Two joints in a robot's forearm and wrist each turn on a pair of bearings. The bearings' preload depends on one gap, which varies with the tolerances of the castings. This part fills that gap.

What it meets:
- a hub journal, 130.03 mm in diameter, which it surrounds;
- on one side a bearing's inner ring, with a land from 130 to 146 mm in diameter;
- on the other the flat web of a gear wheel.

The gap is 3 mm nominally and is measured on each joint. All three neighbours turn together, so nothing slides. Thrust reaches about 10 kN. Quantity: 2,000 a year.

Holding the whole chain of castings, hub and bearings to a few hundredths would be dear. One cheap ring, ground to the measured gap, takes up all their errors.

It is a flat ring, 130.2 mm inside and 140 mm outside. The bore slips over the journal, and the outside stays on the inner ring's land, clear of cage and rollers. Its face of 2,080 mm² carries 10 kN at 5 MPa, so C45 needs no hardening.

The blank is turned from tube and parted off, then ground to its joint's own thickness, about 3 mm. Grinding also makes both faces flat and parallel, which keeps the bearing square. With no steps or holes, it can go in either way round.

CAD program (CadQuery, mm):

```python
"""Setting ring."""

import cadquery as cq

HUB_LONG = 45
WEB_UNDER = 48

# ground to the measured gap, it sets the preload of its axis' two bearings
result = (
    cq.Workplane("XY", origin=(0, 0, HUB_LONG))
    .circle(70)
    .circle(65.1)
    .extrude(WEB_UNDER - HUB_LONG)
)
```
